- Surrounds the upright ram of a measuring machine and holds its ten air pads.
- Datum: ram axis, sleeve's lower end; y rearward, z up.
- Ram: 40 mm square. Pads 9 mm thick float on its faces, and each is set by an M8 x 0.75 screw through the sleeve. At z 12 there are two on each x face, 10 mm off the middle, and one on each y face; at z 137, one on each face.
- A 4 mm shoulder screw stands beside each pad screw. Every pad needs a 3 mm air tube from outside.
- Carriage: a fork 16 mm thick, 78.04 mm between its prongs, from z 76 to 92; M5 screws at y -11 and 27.
- On top, at z 150, stands a mast 446 mm high, on M4 screws at (±35, 16) and (±33, 33).
- The front face carries the pads' air manifold, on M3 screws at x ±32, z 31.
- The carriage's cover has a side wall 89 mm from the axis on either hand. A 50 mm spacer, M4, at y -25, z 8 on each x face takes a hand's push on it.
- Pad force up to 115 N. 150 a year.

The pads' backs lie 29 mm from the axis, so a 60 mm bore clears them by 1 mm. Square aluminium tube of 80 x 10 mm gives that bore from stock, with no extrusion die. Its 10 mm wall holds 13 turns of each fine thread, ample for 115 N.

The fork slides into two grooves, 1 mm deep and 16.1 mm high. Their floors are 78 mm apart, which leaves 0.02 mm at each side. The grooves carry the sleeve in height, so its screws only clamp.

A 22 mm window in each face lets the air tubes in between the two levels of pads.

The top is milled square, because the mast magnifies its error: 0.1 mm across 80 mm would lean the mast's head by 0.56 mm. The M4 threads there run down into the wall.

The part in build123d (millimetres):

```python
"""Ram sleeve, drawn with the machine's y and z, but with x from the ram's axis: that axis lies at y 468, the sleeve's lower end at z 1320."""

from functools import cache
from build123d import *

ADJUSTER_D = 8
ADJUSTER_PITCH = 0.75
KEEPER_HOLE = 4.5
KEEPER_AT = (-13, 0)
RAM_KEEPER_AT = (11, 5.5)
PORT_PITCH = 7
MANIFOLD_W = 18
RAM_Y = 468
DECK_Z = (1396, 1412)
FORK_SCREWS = (457, 495)
FORK_SEAT = 39
FORK_PLAY = (0.02, 0.1)
COVER_HALF = 92
COVER_WALL = 3
COVER_POST, COVER_POST_L = (443, 1328), 50  # y and z of the spacer on each x face, and its length; it takes a hand's push on the carriage's cover
SLEEVE, SLEEVE_BORE, SLEEVE_CORNER, SLEEVE_Z, PAD_LEVELS, PAD_PAIR, SLEEVE_PORT_Z = 80, 60, 6, (1320, 1470), (1332, 1457), 10, 1376
SLEEVE_MANIFOLD_Z = 1356
CAP_SCREWS = [(-35, 484), (35, 484), (-33, 501), (33, 501)]
PITCHES = {2: 0.4, 3: 0.5, 4: 0.7, 5: 0.8, 6: 1, 8: 1.25, 10: 1.5, 12: 1.75, 16: 2}
LEAD_IN = 0.4
X, Y, Z = Vector(1, 0, 0), Vector(0, 1, 0), Vector(0, 0, 1)
BOTH = (-1, 1)


def frame(at, x, z):
    return Plane(Vector(at), x_dir=x, z_dir=z).location


def facing(at, way):
    """A place whose z points that way."""
    way = Vector(way).normalized()
    return frame(at, (X if abs(way.X) < 0.9 else Y).project_to_plane(Plane(origin=(0, 0, 0), z_dir=way)), way)


def spot(place, *at):
    return (place * Pos(*at)).position


def slab(x0, x1, y0, y1, z0, z1):
    return Solid.make_box(abs(x1 - x0), abs(y1 - y0), abs(z1 - z0), Plane((min(x0, x1), min(y0, y1), min(z0, z1))))


def block(*sides, mode=Mode.ADD):
    add(slab(*sides), mode=mode)


def outline(points):
    """A face through corners (u, v) or (u, v, radius)."""
    face = Face(Wire.make_polygon([Vector(*p[:2]) for p in points]))
    for p in points:
        if len(p) > 2:
            face = face.fillet_2d(p[2], [face.vertices().sort_by_distance(Vector(*p[:2]))[0]])
    return face if face.normal_at().Z > 0 else -face


def oblong(u0, u1, v0, v1, r=0):
    return outline([(u, v, r) if r else (u, v) for u, v in ((u0, v0), (u1, v0), (u1, v1), (u0, v1))])


def prism(face, axis, start, end, mode=Mode.ADD):
    """Extrudes a face along x (drawn in y, z), y (drawn in x, z) or z."""
    plane = {"x": Plane.YZ.offset(start), "y": Plane.XZ.offset(-start), "z": Plane.XY.offset(start)}[axis]
    extrude(face.face().moved(plane.location), amount=end - start, dir={"x": X, "y": Y, "z": Z}[axis], mode=mode)


def drill(p, spots, way, d, depth, blind=False, pitch=0, ream=False, flat=False, run_out=1.0):
    """Holes from these spots inward. A blind one ends in the drill's point, under a thread after 3.5 pitches of core hole. The piece keeps their list."""
    if not hasattr(p, "holes"):
        p.blank, p.holes = p.part, []
    core = round(d - pitch + 0.001, 1) if pitch else round(d - 0.2, 1) if ream else d
    deep = depth + (3.5 * pitch + run_out * ream) * blind
    steps = ([(d / 2 + LEAD_IN, 0), (d / 2, LEAD_IN)] if ream else [(d / 2, 0)]) + [(d / 2, depth)] + ([(core / 2, depth), (core / 2, deep)] if deep > depth else [])
    tool = Solid.revolve(outline([(0, 0), *steps, (0, deep + 0.3 * core * (blind and not flat))]).moved(Plane.XZ.location), 360, Axis.Z)
    add([tool.moved(facing(at, way)) for at in spots], mode=Mode.SUBTRACT)
    p.holes += [dict(at=Vector(at), way=Vector(way).normalized(), d=d, depth=depth, core=core, deep=deep, blind=blind, pitch=pitch, ream=ream, flat=flat) for at in spots]


def tap(p, spots, way, d, depth, blind=True, pitch=0):
    drill(p, spots, way, d, depth, blind, pitch or PITCHES[d])


def finished(p):
    part = p.part
    part.blank, part.holes, part.studs, part.folds = getattr(p, "blank", part), getattr(p, "holes", []), getattr(p, "studs", []), getattr(p, "folds", None)
    return part


def keeper_spot(at, out, inlet, keeper=KEEPER_AT):
    """Where a pad's keeper passes the wall, beside its adjuster at this spot."""
    return spot(frame(at, inlet, out), *keeper, 0)


def manifold_half(ports):
    return min((ports - 1) * PORT_PITCH / 2 + 11, 40)  # half the air manifold's length; the manifold's bore is drilled from both ends, 10 d deep at most


def manifold_screws(ports):
    return [(s * (manifold_half(ports) - 8), 4 - MANIFOLD_W / 2) for s in BOTH]


SLEEVE_MANIFOLD_PLACE = frame((0, RAM_Y - SLEEVE / 2, SLEEVE_MANIFOLD_Z), X, -Y)
DECK_MID = sum(DECK_Z) / 2
RAM_PADS = [(way, off, z) for z in PAD_LEVELS for way in (X, Y, -X, -Y) for off in ((-PAD_PAIR, PAD_PAIR) if z == PAD_LEVELS[0] and way.X else (0,))]


def ram_spot(way, off, z, out):
    return Vector(0, RAM_Y, z) + way * out + Z.cross(way) * off


def ram_inlet(z):
    """A ram pad's nipple points to the sleeve's middle."""
    return Z if z == PAD_LEVELS[0] else -Z


FORK_GROOVE = (DECK_Z[0] - FORK_PLAY[1], DECK_Z[1])


@cache
def make_ram_sleeve():
    wall, half = (SLEEVE - SLEEVE_BORE) / 2, SLEEVE / 2
    with BuildPart() as p:
        prism(oblong(-half, half, RAM_Y - half, RAM_Y + half, SLEEVE_CORNER), "z", *SLEEVE_Z)
        prism(oblong(wall - half, half - wall, RAM_Y + wall - half, RAM_Y + half - wall), "z", *SLEEVE_Z, Mode.SUBTRACT)
        for s in BOTH:
            block(s * FORK_SEAT, s * half, RAM_Y - half, RAM_Y + half, *FORK_GROOVE, mode=Mode.SUBTRACT)
        for way, off, z in RAM_PADS:
            tap(p, [ram_spot(way, off, z, half)], -way, ADJUSTER_D, wall, False, ADJUSTER_PITCH)
            drill(p, [keeper_spot(ram_spot(way, off, z, half), way, ram_inlet(z), RAM_KEEPER_AT)], -way, KEEPER_HOLE, wall)
        for way in (X, Y, -X, -Y):
            drill(p, [ram_spot(way, 0, SLEEVE_PORT_Z + 24 * (way == -Y), half)], -way, 22, wall)  # way out for the air tubes
        for s in BOTH:
            tap(p, [(s * FORK_SEAT, y, DECK_MID) for y in FORK_SCREWS], X * -s, 5, wall + 1, blind=False)
            tap(p, [(s * half, *COVER_POST)], X * -s, 4, wall, blind=False)
            drill(p, [(s * half, *COVER_POST)], X * -s, 9, half + COVER_POST_L - CHEEK_X, blind=True, flat=True)
        tap(p, [spot(SLEEVE_MANIFOLD_PLACE, *at, 0) for at in manifold_screws(10)], Y, 3, 8)
        tap(p, [(*at, SLEEVE_Z[1]) for at in CAP_SCREWS], -Z, 4, 10)
    return finished(p)


CHEEK_X = COVER_HALF - COVER_WALL

result = make_ram_sleeve()
```
